A 24 kg lead-acid battery in a crawler vehicle is held down by a mild steel strap 40 mm wide and 3 mm thick, and this part lies between the strap and the top of the plastic case. The case is 175 mm wide; with the strap's feet bolted down, 5 mm is left above it, and the strap's inside corners have a 5 mm radius. It has to keep the battery tight through vibration and differences in case height, beside acid vapour and oil mist, from -20 °C to engine-bay warmth; 25 a year.

The strap has no adjustment, so the part must be thicker than the gap and springy. I cut it from 6 mm EPDM sheet, 1 mm more than the gap. The strap cannot squeeze all of it to 5 mm: with about 4 MPa for rubber of 60 Shore A, that takes at least 4 x 1/6 x 40 x 155 = 4.1 kN, and the strap's top begins to yield at about 1 kN spread along it (60 mm³ x 235 MPa x 12 / 175 mm). So the rubber gives mostly near its ends, beside the strap's legs, and in the middle the strap bows up instead. Between them they take up the 1 mm, which allows for small differences between cases and keeps some pressure on.

EPDM withstands battery acid and cold. It swells in oil, but here it sees only mist, so I accept that.

It is as wide as the strap, 40 mm, so no steel edge presses on the top of the case. Its length is 155 mm, which ends 10 mm short of each side of the case and keeps the rubber out of the strap's bent corners, where it would be pinched. The corners have a 3 mm radius. At 25 a year it is laser-cut from sheet without a die, and glued to the strap so that it is not lost when the battery is changed.

The model, in CadQuery:

```python
"""Battery pad, drawn 5 mm thick to fill the gap under the strap; it is cut from 6 mm sheet."""

import cadquery as cq

BATTERY = (353, 175, 190)
STRAP_W = 40
PAD_T = 5

result = (
    cq.Workplane("XY")
    .rect(STRAP_W, BATTERY[1] - 20)
    .extrude(PAD_T)
    .edges("|Z")
    .fillet(3)
)
```
